With the cover of our switch box open, nobody may push the switch on. This lever blocks the drive then, and clears it when the cover shuts.

Datum: an 8 mm pivot pin on the right wall's inner face. Coordinates are (toward far end, up), in mm, with depth from the wall.
- Cover stud: 6 mm, at -32.5, depth 17.5. Its end stops 1.5 above the pivot when shut, and lifts away on opening.
- Drive spur: depth 4.5 to 7.5, sweeping a 28 radius about (-21, -37.5). At OFF its lower edge lies 25.7 below the pivot; closing drives it down with up to 80 N.
- Wall pins: 4 mm stop at (15.8, -2.2), spring anchor at (37.4, -31.7).
- Return spring: 8 N at 34 long, with hooked ends.

A wall plate fills everything below -37.5, and 9 mm round (-21, -37.5) and (23.4, -37.5). Dry room, 1,500 a year.

The safest block is one the load can't push aside. The spur comes down, so the lever holds a pin straight below its pivot: the 80 N then pulls along the leg and can't swing it.

It is one piece of 3 mm S355, laser-cut, with a single bend. The leg carries its blocking pin, 5 mm thick with a 4 mm spigot, in a 4.1 mm hole, 29 mm from the pivot. The pin's upper side then waits 0.8 mm under the spur. An 18° swing moves it 9 mm toward the far end, outside the spur's sweep.

An arm reaches back to the stud and turns inward as a pad 16 mm wide and 20 mm deep, so the stud lands on a face and not on an edge. On the other side a tail has a hole for the spring's pin, 27 mm out, and an arc slot 4.3 mm wide that meets the stop at both ends of travel.

The pivot hole is 8.3 mm. Zinc goes on after the pins are welded.

The model, in CadQuery:

```python
"""Interlock lever, drawn as it stands with the cover shut.

The origin is on the pivot's axis, 3.15 mm from the wall's inner face.
x runs toward the far end, y up and z toward the wall.
"""

from math import cos, radians, sin
import cadquery as cq

THICK = 3
PLAY = 0.3
PRESSER = (71, 193)
HEAD_Y = 229.5
BAIL_Y = HEAD_Y - 25
TAIL_L = 32
TAIL_W = 18
TAIL_STOP = 16
TAIL_EYE = (27, -3)
PIN_D = 4
PIVOT_D = 8
SPIGOT_D = 3
LEVER_Y = BAIL_Y + 21
LEVER_SWING = 18
LEVER_LEG = 29


def polar(r, angle):
    return r * cos(radians(angle)), r * sin(radians(angle))


def patch(x0, y0, x1, y1, r=0):
    """A rectangle between two corners."""
    plate = (
        cq.Workplane("XY")
        .moveTo((x0 + x1) / 2, (y0 + y1) / 2)
        .rect(abs(x1 - x0), abs(y1 - y0))
        .extrude(THICK)
    )
    return plate.edges("|Z").fillet(r) if r else plate


def rounds(d, *places):
    return cq.Workplane("XY").pushPoints(places).circle(d / 2).extrude(THICK)


def tail_holes(swing):
    """The stop slot and the hole for the spring's pin."""
    end = swing / 2 - 0.5
    inner = TAIL_STOP - (PIN_D + PLAY) / 2
    outer = TAIL_STOP + (PIN_D + PLAY) / 2
    slot = (
        cq.Workplane("XY")
        .moveTo(*polar(outer, -end))
        .threePointArc((outer, 0), polar(outer, end))
        .tangentArcPoint(polar(inner, end), relative=False)
        .threePointArc((inner, 0), polar(inner, -end))
        .tangentArcPoint(polar(outer, -end), relative=False)
        .close()
        .extrude(THICK)
    )
    return slot.union(rounds(SPIGOT_D + 0.1, TAIL_EYE))


BLOCK_AT = polar(LEVER_LEG, LEVER_SWING - 90)

m, pad = THICK / 2, PRESSER[1] - LEVER_Y
bend = 1.5 * THICK

lever = (
    patch(-TAIL_W / 2, -TAIL_W / 2, TAIL_L, TAIL_W / 2, 3)
    .union(patch(pad - 8, -17, 3, -7))
    .union(patch(-6, -LEVER_LEG - 6, 6, 0, 5).rotate((0, 0, 0), (0, 0, 1), LEVER_SWING))
    .cut(rounds(PIN_D + 0.1, BLOCK_AT))
    .cut(rounds(PIVOT_D + PLAY, (0, 0)))
    .cut(tail_holes(LEVER_SWING + 2))
)

# Section of a bent strip
flange = (
    cq.Workplane("YZ")
    .workplane(offset=pad)
    .moveTo(-10, 0)
    .lineTo(-bend, 0)
    .tangentArcPoint((-m, m - bend), relative=False)
    .lineTo(-m, -20)
    .lineTo(m, -20)
    .lineTo(m, m - bend)
    .tangentArcPoint((-bend, THICK), relative=False)
    .lineTo(-10, THICK)
    .close()
    .extrude(8, both=True)
)

result = lever.union(flange)
```
